On top of a robot's column, a worm gearbox with its motor (21 kg) must be held so that its hollow shaft lies level, 87 mm above the top plate. The gearbox has a 95 mm pilot and eight M8 threads on a 115 mm circle, 45° apart; from its face, four M10 threads in the plate lie 54 and 86 mm out, 30 mm to each side of the shaft, and two chain slots begin 21 mm out, 46 mm to one side and 49 mm to the other. Sprocket teeth pass over the plate at 68 mm radius, and the part takes 250 N m of reaction and about 1.5 kN downward; 120 are needed a year.

The shaft has to lie parallel to the plate, and a welded bracket would pull out of true. So I saw a 140 mm length of rolled angle, 150 x 100 x 12 mm, and screw it on. Its sole is milled first. Then the upright face is milled square to the sole and the 95 mm pilot bored in the same clamping, which leaves 11 mm of thickness.

The foot has to pass between the two chain slots. Beyond 21 mm from the gearbox's face it is notched to a tongue 92 mm wide, with 8 mm radii in the corners. The tongue carries the four M10 screws, and the sprocket's teeth clear it by 8 mm. Near the upright the foot keeps its full 140 mm, to bear the gearbox's reaction. A chamfer leads the pilot in.

The model, in CadQuery:

```python
"""Gearbox stand. Milled square on both outer faces, and screwed on, so that no weld pulls it. x runs along its foot, which reaches between the chains; y is up."""

import cadquery as cq

clear = {4: 4.5, 5: 5.5, 6: 6.6, 8: 9, 10: 11, 12: 13.5, 16: 17.5}  # clearance holes, ISO 273
lead_in = 0.5
shaft_up = 87
worm_pilot = 95
worm_pcd = 115
stand_w, stand_angle, stand_skim = 140, (100, 150, 12), 1  # angle 150 x 100 x 12, EN 10056
stand_foot, stand_h, stand_t = (size - stand_skim for size in stand_angle)
stand_tongue, stand_ear, stand_notch_r, stand_screw_xs, stand_pitch = 92, 21, 8, (54, 86), 60

stand_feet = [(x, s * stand_pitch / 2) for x in stand_screw_xs for s in (-1, 1)]
stand_bore = cq.Workplane("YZ", origin=(0, shaft_up, 0))
stand_notch = (stand_foot, stand_w - stand_tongue)
stand_notches = [(stand_ear + stand_foot / 2, s * stand_w / 2) for s in (-1, 1)]

notches = (
    cq.Workplane("XZ")
    .pushPoints(stand_notches)
    .rect(*stand_notch)
    .extrude(-stand_t)
    .edges("|Y")
    .fillet(stand_notch_r)
)

# The rolled angle's root and toe radii are left off
result = (
    cq.Workplane("XY")
    .polyline([(0, 0), (stand_foot, 0), (stand_foot, stand_t), (stand_t, stand_t), (stand_t, stand_h), (0, stand_h)])
    .close()
    .extrude(stand_w / 2, both=True)
    .cut(notches)
    .copyWorkplane(stand_bore)
    .circle(worm_pilot / 2)
    .cutBlind(stand_t)
    .faces("<X")
    .edges("%CIRCLE")
    .chamfer(lead_in)
    .copyWorkplane(stand_bore)
    .polarArray(worm_pcd / 2, 45, 360, 4)
    .circle(clear[8] / 2)
    .cutBlind(stand_t)
    .copyWorkplane(cq.Workplane("XZ"))
    .pushPoints(stand_feet)
    .circle(clear[10] / 2)
    .cutBlind(-stand_t)
)
```
